Dust must be kept from the slide bearings under a cylinder's table. This strip closes the gap along one side of the table, between its underside and the flat top of the tube's rail, 1.0 mm below. The table is 97.6 mm long without its end covers, which stop the strip endwise.

The table has a dovetail groove for it, 17.9 mm off the middle: 1.6 wide at the mouth, 2.8 at the roof and 1.5 deep. The rail is flat from 17 to 20 mm off the middle. The payload has its own bearings, which wear in time, and the strip must not take over their load. The table moves at up to 1 m/s, lightly greased, at 5 to 60 °C. There is one strip on each side, 40,000 a year.

The section is the same all along, so the strip is cut from an extruded acetal profile, 97.1 mm long. That leaves 0.5 mm between the end covers.

The upper part is a dovetail with 0.15 mm of play at each side of the groove's mouth. It is only 1.2 mm high in the 1.5 mm groove. The strip can therefore rise 0.3 mm as the bearings wear, and it carries nothing but itself.

The foot narrows to 0.8 mm and stands wholly on the flat of the rail. A narrow foot rubs less and pushes dust aside instead of riding up on it. Since only its own weight holds the strip down, it can stand off the rail by up to 0.3 mm when the cylinder hangs from a ceiling. I accept that for a strip that only has to keep out coarse dirt.

CAD program (build123d, mm):

```python
"""Side scraper. Its origin is in the middle of the groove's mouth, level with the table's underside.

In the constants, heights (_Z) count from the cylinder's foot and places across (_Y) from its middle.
"""

from build123d import *

RAIL_Z = 38.5
RAIL_ROOT_Y = 17
BAND_SEAT_W, BAND_Z = 17, 37.3
TABLE_L = 109.6
TABLE_FOOT_Z = 39.5
CAP_T = 6
YOKE_L = TABLE_L - 2 * CAP_T
WIPER_Y = 17.9
WIPER_W = 1.6
DOVETAIL_DEPTH, DOVETAIL_FLARE, STRIP_PLAY, WIPER_FLOAT = 1.5, 0.6, 0.15, 0.3


def across(x=0, y0=0, z0=0):
    """The plane across the cylinder at x, drawn on in widths and heights, for a piece whose origin is at y0, z0."""
    return Plane((x, -y0, -z0), x_dir=(0, 1, 0), z_dir=(1, 0, 0))


def vee_z(y):
    """Height of the tube's top, which falls from the rails to the band."""
    return min(RAIL_Z, BAND_Z + (RAIL_Z - BAND_Z) * (y - BAND_SEAT_W / 2) / (RAIL_ROOT_Y - BAND_SEAT_W / 2))


def dovetail(y, width, depth=DOVETAIL_DEPTH):
    """Corners of a groove under the table, from its inner lip round to its outer."""
    top, wide = TABLE_FOOT_Z + depth, width / 2 + DOVETAIL_FLARE * depth / DOVETAIL_DEPTH
    return [(y - width / 2, TABLE_FOOT_Z), (y - wide, top), (y + wide, top), (y + width / 2, TABLE_FOOT_Z)]


def strip_outline(y, width, foot, depth=DOVETAIL_DEPTH):
    """Section of a strip that hangs in a dovetail under the table and stands on the tube with a foot of that width."""
    points = [(y - foot / 2, vee_z(y - foot / 2)), (y + foot / 2, vee_z(y + foot / 2)), *dovetail(y, width - 2 * STRIP_PLAY, depth)[::-1]]
    return [(u - y, v - TABLE_FOOT_Z) for u, v in points]


WIPER_OUTLINE = strip_outline(WIPER_Y, WIPER_W, WIPER_W / 2, DOVETAIL_DEPTH - WIPER_FLOAT)  # it floats, and takes no load
SLIDE_L = YOKE_L - 0.5

with BuildPart() as scraper:
    with BuildSketch(across()):
        Polygon(*WIPER_OUTLINE, align=None)
    extrude(amount=SLIDE_L / 2, both=True)

result = scraper.part
```
